- Side wall of a mower's engine hood. The same panel should fit left and right.
- Datum: x forward, z up from the ground, in mm. The panel's inner face lies 298 from the machine's middle.
- Rear: it is welded to a folded tail sheet along (-620, 470), (-800, 830), (-735, 935), (-545, 935).
- Foot and front: M6 screws from outside at (-560, 481), (-400, 481), (-240, 481), (44, 570) and (44, 780). The front wall ends at x = 66.
- Top: two lids slope from (-543, 935) to (66, 845). Their skirts lie on the panel's outside and take M6 screws at (-470, 895), (-340, 885), (-195, 862) and (40, 823). Nobody can reach behind these.
- A mesh air intake on its own backing sheet is riveted outside at (-745, 797), (-650, 612), (-592, 548), (-565, 818) and (-270, 828). Its rim has corners at (-518, 806), (-568, 525), (41, 709) and (-11, 825).
- Hot air collects under the top rear corner.
- 120 a year.

A flat panel has no hand, so one cut shape serves both sides. The tail's weld, the screws at foot and front and the lids' skirts steady its edges, and 2 mm DC01 needs no folds of its own. It is laser-cut and powder-coated.

The air window follows the intake's rim 22 mm inside it. That leaves a continuous border behind the rim and still opens about 0.078 m². Its corners are rounded to 12 mm.

Seven slots, 11 mm wide and 53 mm long, stand at z = 893 behind the lids, where the hot air gathers. They lean at 70°.

The foot and front holes are 6.6 mm, as their screws find threads in the frame. At the four lid points nobody can hold a nut, so the holes are 8.75 mm for pressed-in ones. The rivet holes are 5.3 mm.

The part in CadQuery (millimetres):

```python
"""Hood side. x and z are the machine's; y = 0 is the middle of the sheet's thickness, not of the machine."""

import cadquery as cq

CLEAR = {3: 3.4, 4: 4.5, 6: 6.6, 8: 9, 10: 11, 12: 13.5, 14: 15.5, 16: 17.5}
PANEL_T = 2
PANEL_RIVET_HOLE = 5.3
CLINCH_HOLE = 8.75
SHELF_X = (-610, 66)
BULKHEAD_X = SHELF_X[1]
TAIL_LINE = [(-620, 470), (-800, 830), (-735, 935), (-545, 935)]
HOOD_FRONT = [(-535, 928), (BULKHEAD_X, 839), (BULKHEAD_X, 530), (-40, 550), (-215, 470)]
SHELF_SCREWS, BULKHEAD_SCREWS = [(-560, 481), (-400, 481), (-240, 481)], [(44, 570), (44, 780)]
LID_LATCHES, COVER_SCREWS = [(-340, 885), (-470, 895)], [(40, 823), (-195, 862)]
INSET_RIVETS = [(-745, 797), (-650, 612), (-592, 548), (-565, 818), (-270, 828)]
INTAKE_FACE = [(-490, 765), (-520, 597), (-64, 735), (-84, 780)]
INTAKE_SPREAD = (35, 55, 85, 42)


def rounded(points, radius):
    return cq.Sketch().polygon(points + points[:1]).vertices().fillet(radius).reset()


def moved_edges(points, distances):
    """A flat polygon with each edge moved inward by its distance."""
    edges = list(zip(points, points[1:] + points[:1]))
    normal = sum((a.cross(b) for a, b in edges), cq.Vector()).normalized()
    inward = [normal.cross((b - a).normalized()) for a, b in edges]
    corners = []
    for k, p in enumerate(points):
        m, n, a, b = inward[k - 1], inward[k], distances[k - 1], distances[k]
        c = m.dot(n)
        corners.append(p + (m * (a - b * c) + n * (b - a * c)) * (1 / (1 - c * c)))
    return corners


def intake_rim():
    return moved_edges([cq.Vector(x, z, 0) for x, z in INTAKE_FACE], [-s for s in INTAKE_SPREAD])


def intake_window():
    return rounded([(p.x, p.y) for p in moved_edges(intake_rim(), [22] * 4)], 12)


sheet = (
    rounded(TAIL_LINE + HOOD_FRONT, 4)
    .push([(x, 893) for x in range(-715, -570, 24)])
    .slot(42, 11, angle=70, mode="s")
    .reset()
    .push(SHELF_SCREWS + BULKHEAD_SCREWS)
    .circle(CLEAR[6] / 2, mode="s")
    .reset()
    .push(LID_LATCHES + COVER_SCREWS)
    .circle(CLINCH_HOLE / 2, mode="s")
    .reset()
    .push(INSET_RIVETS)
    .circle(PANEL_RIVET_HOLE / 2, mode="s")
    .reset()
)

window = cq.Workplane("XZ").placeSketch(intake_window()).extrude(PANEL_T, both=True)

result = cq.Workplane("XZ").placeSketch(sheet).extrude(PANEL_T / 2, both=True).cut(window)
```
